Front half of an insulated, fire-safe IP55 breaker box, 20,000 a year. From the seam's centre, z outward: the base's rim is 92 x 167, R6, with a groove 0.9 to 3.3 inside it holding foam whose top is at z = -1, to be squeezed 1.0; it bends around 8.5 wide wall-screw recesses centred at y = ±77.5. Brass-topped 10.4 posts on 68 x 113 end at z = 21 and take M4 x 40 screws by 6.5; these have 8 mm heads, 3.1 shanks, 8 of thread and 3 x 1.2 O-rings, and must not drop out. Tabs 10 high at x = ±41.9, y = 38 should stop upside-down fitting. At (3, -11.5), z = 66, sits a 63 square drive plate with 6.4 pegs, 5.5 long on 44 x 44, screwed from inside with 2.9 screws; a 34 flange passes behind it, and it brings 4.5 N·m. Some users add a lamp in a 10.5 hole.

An insulating, fire-resistant shell with this much detail is a moulding: PC-ABS V0, 2.2 walls, drafted for a straight pull.

A 2 mm tongue enters the groove and squeezes the foam by 1.0. Tubes reach down to z = 21 and land on the brass, which fixes that squeeze whatever the screw torque.

A 40 mm screw entering by 6.5 puts its head at z = 54.5, so the heads sit in wells about 11 deep. Under each head a 5.0 seat squeezes the O-ring about 20% on the plain shank. Below that, a 3.4 land lets the M4 thread be wound through once and then holds it.

Ribs at y = -38 land on the tabs if the cover is upside down. It then stands 10 open, beyond the screws' reach.

Four cups with 2 mm floors take the pegs, each carrying 4500/(4 × 31.1) = 36 N. A 36 hole passes the flange. The lamp knockout keeps a 0.7 web.

The part in FreeCAD (millimetres):

```python
"""Cover."""

import math
import FreeCAD as App
import Part
from FreeCAD import Vector

WIDTH = 92
HEIGHT = 167
DEPTH = 109
SEAM = 43
CORNER_R, EDGE_R = 6, 5.5
SHELL_DRAFT, DRAFT, RIB_DRAFT = 1.5, 1, 0.6
WALL = 2.2
SCREW_GRID = (68, 113, 2, 2)
WEB = 0.7  # keeps a knockout shut
RIM = 4.2
TONGUE_INSET, TONGUE_H = 1.2, 2
GUIDE_Y = 38
WALL_PITCH = 155
LUG_W = 14
ACCESS_D = 8.5
POST_D, POST_TOP = 10.4, 64  # the screws enter 6.5, too little to draw down a cover that stands on tabs or knob
FRONT, BAND = DEPTH - SEAM, 3
FLAT_TOP, FLAT_BOTTOM, FRONT_FALL = 27, -50.5, 2
WELL_D, WELL_Z = 8.4, FRONT - 11.5
TUBE_Z = POST_TOP - SEAM
LAND_D, LAND_L = 3.4, 2  # the thread is wound through this land and then stays behind it
SEAL_SEAT_D, SEAL_SEAT_L = 5, 1.7  # squeezes an O-ring 3 x 1.2 by 20% onto the plain shank
LABEL, LABEL_Y = (22, 14), 64.5
LAMP_D, LAMP_Y = 10.5, 42
AXIS = (3, -11.5)
SKIN = 2
PEG_GRID, PEG_D, PEG_L = (44, 44, 2, 2), 6.4, 5.5
MARK_DEPTH = 0.5
MARK_FLANK = 30
FLANGE_D = 34
CLEAR = 3.2


def lean(height, angle=SHELL_DRAFT):
    return height * math.tan(math.radians(angle))


def grid(shape, dx, dy, nx, ny, x=0, y=0):
    """Copies of a shape in a grid centred on x, y."""
    return Part.makeCompound([
        shape.translated(Vector(x + (i - (nx - 1) / 2) * dx, y + (j - (ny - 1) / 2) * dy, 0))
        for i in range(nx) for j in range(ny)])


def arc(centre, r, start, end):
    return Part.ArcOfCircle(Part.Circle(centre, Vector(0, 0, 1), r), start, end)


def joined(arcs):
    """A closed wire of arcs with straight lines between them."""
    edges = []
    for a, b in zip(arcs, arcs[1:] + arcs[:1]):
        edges += [a.toShape(), Part.makeLine(a.EndPoint, b.StartPoint)]
    return Part.Wire(edges)


def rounded_rectangle(w, h, r, z):
    x, y = w / 2 - r, h / 2 - r
    centres = ((x, y), (-x, y), (-x, -y), (x, -y))
    return joined([arc(Vector(cx, cy, z), r, i * math.pi / 2, (i + 1) * math.pi / 2)
                   for i, (cx, cy) in enumerate(centres)])


def slot(a, b, r):
    """The outline of a slot with its end centres at a and b."""
    turn = math.atan2(b.y - a.y, b.x - a.x)
    return joined([arc(b, r, turn - math.pi / 2, turn + math.pi / 2),
                   arc(a, r, turn + math.pi / 2, turn + 3 * math.pi / 2)])


def access_slot(side, r, z):
    """The outline around a wall screw, open past the end of the box."""
    y, half = side * HEIGHT / 2, (HEIGHT - WALL_PITCH) / 2
    return slot(Vector(0, y - half, z), Vector(0, y + half, z), r)


def pin(d, tip, root, draft=RIB_DRAFT):
    """A boss or cored hole, d across at its tip and widening toward its root."""
    length = abs(root - tip)
    return Part.makeCone(d / 2, d / 2 + lean(length, draft), length, Vector(0, 0, tip), Vector(0, 0, root - tip))


def blade(w, h, tip, root, draft=RIB_DRAFT):
    """A rib or cored pocket, w x h at its tip and widening toward its root."""
    grow = lean(abs(root - tip), draft)
    sections = []
    for z, g in ((tip, 0), (root, grow)):
        x, y = w / 2 + g, h / 2 + g
        sections.append(Part.makePolygon([Vector(-x, -y, z), Vector(x, -y, z), Vector(x, y, z),
                                          Vector(-x, y, z), Vector(-x, -y, z)]))
    return Part.makeLoft(sections, True, True)


def tub(rows):
    """A body through the outline of the box; rows are (z, inset)."""
    r = CORNER_R - min(i for _, i in rows)
    return Part.makeLoft([rounded_rectangle(WIDTH - 2 * inset, HEIGHT - 2 * inset, r, z) for z, inset in rows],
                         True, True)


def bays(inset, tip, root):
    """The two U-shaped columns by which the sealed room keeps clear of the wall screws."""
    r = ACCESS_D / 2 + inset
    grow = lean(abs(root - tip), RIB_DRAFT)
    return Part.makeCompound([
        Part.makeLoft([access_slot(side, r, tip), access_slot(side, r + grow, root)], True, True)
        for side in (1, -1)])


def seal_line(inset):
    """The tongue, before the room is taken out of it."""
    up = Vector(0, 0, TONGUE_H)
    s = Part.Face(rounded_rectangle(WIDTH - 2 * inset, HEIGHT - 2 * inset, CORNER_R - inset, -TONGUE_H)).extrude(up)
    for side in (1, -1):
        s = s.cut(Part.Face(access_slot(side, ACCESS_D / 2 + inset, -TONGUE_H)).extrude(up))
    return s.makeFillet(1, [e for e in s.Edges if e.BoundBox.ZLength > TONGUE_H / 2
                            and abs(e.CenterOfMass.x) < LUG_W and abs(e.CenterOfMass.y) > HEIGHT / 2 - RIM])


def cover_body(inset, start=0):
    """The cover's outer shape, or what lies inset inside it."""
    top = FRONT - inset
    fall = math.radians(FRONT_FALL)

    def bend(y, side, r=100):
        """Start, middle and end of the arc from the flat front into a falling one."""
        return [Vector(-WIDTH, y + side * r * (math.sin(a) - math.tan(fall / 2)), top - r * (1 - math.cos(a)))
                for a in (0, fall / 2, fall)]

    upper, lower = bend(FLAT_TOP, 1), bend(FLAT_BOTTOM, -1)
    rest = Part.makePolygon([
        upper[2],
        Vector(-WIDTH, HEIGHT, top - lean(HEIGHT - FLAT_TOP, FRONT_FALL)),
        Vector(-WIDTH, HEIGHT, -SEAM),
        Vector(-WIDTH, -HEIGHT, -SEAM),
        Vector(-WIDTH, -HEIGHT, top - lean(HEIGHT + FLAT_BOTTOM, FRONT_FALL)),
        lower[2]])
    side = Part.Wire([Part.Arc(*upper).toShape()] + rest.Edges
                     + [Part.Arc(*lower).toShape(), Part.makeLine(lower[0], upper[0])])

    body = tub([(start, inset), (BAND, inset + lean(BAND - start, RIB_DRAFT)), (FRONT + 1, inset + lean(FRONT))])
    body = body.common(Part.Face(side).extrude(Vector(2 * WIDTH, 0, 0)))
    return body.makeFillet(EDGE_R - inset, [
        e for e in body.Edges if e.BoundBox.ZMin > FRONT / 2
        and (abs(e.CenterOfMass.x) > 1 or abs(e.CenterOfMass.y) > LABEL_Y)])


slope = (App.Placement(Vector(0, FLAT_TOP, FRONT), App.Rotation(Vector(1, 0, 0), -FRONT_FALL))
         * App.Placement(Vector(0, -FLAT_TOP, 0), App.Rotation()))


def on_slope(shape, y):
    return shape.transformed((slope * App.Placement(Vector(0, y, 0), App.Rotation())).toMatrix())


cup_floor, land_top = FRONT - PEG_L, WELL_Z - SEAL_SEAT_L

room = cover_body(WALL, -TONGUE_H)
room = room.cut(bays(WALL, -TONGUE_H, FRONT))
# tubes that meet the posts
room = room.cut(grid(pin(POST_D, TUBE_Z, FRONT), *SCREW_GRID))
room = room.cut(grid(pin(WELL_D + 3.4, WELL_Z - WALL, FRONT), *SCREW_GRID))
room = room.cut(grid(blade(7, 1, TUBE_Z + 2, FRONT), SCREW_GRID[0] + 14, *SCREW_GRID[1:]))
# upside down, these land on the guide tabs
room = room.cut(grid(blade(4.4, 1, 0, FRONT), WIDTH - 2 * RIM - 0.4, 0, 2, 1, 0, -GUIDE_Y))
# cups for the plate's pegs
room = room.cut(grid(pin(PEG_D + 3.6, cup_floor - SKIN, FRONT, DRAFT), *PEG_GRID, *AXIS))

cover = cover_body(0)
cover = cover.fuse(seal_line(TONGUE_INSET))  # tongue
cover = cover.cut(room)
cover = cover.cut(cover_body(WALL).common(bays(0.3, FRONT, 0)))

cover = cover.cut(grid(pin(WELL_D, WELL_Z, FRONT, DRAFT), *SCREW_GRID))
# the rims of the screw wells
cover = cover.makeFillet(0.5, [
    e for e in cover.Edges if e.BoundBox.ZMin > FRONT - WALL
    and math.hypot(abs(e.CenterOfMass.x) - SCREW_GRID[0] / 2,
                   abs(e.CenterOfMass.y) - SCREW_GRID[1] / 2) < WELL_D / 2 + 0.3])
cover = cover.cut(grid(pin(SEAL_SEAT_D, land_top, WELL_Z), *SCREW_GRID))
cover = cover.cut(grid(pin(LAND_D, land_top, land_top - LAND_L), *SCREW_GRID))
# the loosened thread draws back into this bore
cover = cover.cut(grid(pin(4.2, land_top - LAND_L, TUBE_Z), *SCREW_GRID))

cover = cover.cut(pin(FLANGE_D + 2, FRONT - WALL, FRONT).translated(Vector(AXIS[0], AXIS[1], 0)))
cover = cover.cut(grid(pin(PEG_D + 0.4, cup_floor, FRONT), *PEG_GRID, *AXIS))
cover = cover.cut(grid(pin(CLEAR, cup_floor - SKIN, cup_floor), *PEG_GRID, *AXIS))

# label field
flank = lean(MARK_DEPTH, MARK_FLANK)
label = blade(LABEL[0] - 2 * flank, LABEL[1] - 2 * flank, -MARK_DEPTH, 0, MARK_FLANK)
cover = cover.cut(on_slope(label, LABEL_Y))

# knockout for a pilot lamp, with its screwdriver slot
ring = pin(LAMP_D - 2 * lean(WALL - WEB, DRAFT), WEB - WALL, 0, DRAFT)
ring = ring.cut(pin(LAMP_D - 2 * 0.8, 0, WEB - WALL, DRAFT))
cover = cover.cut(on_slope(ring, LAMP_Y))
half = (6 - 1.5) / 2
driver = Part.makeLoft([slot(Vector(-half, 0, z), Vector(half, 0, z), 1.5 / 2 - lean(-z, 15)) for z in (0, -1.2)],
                       True, True)
cover = cover.cut(on_slope(driver, LAMP_Y + 2))

result = cover
Part.show(result)
```
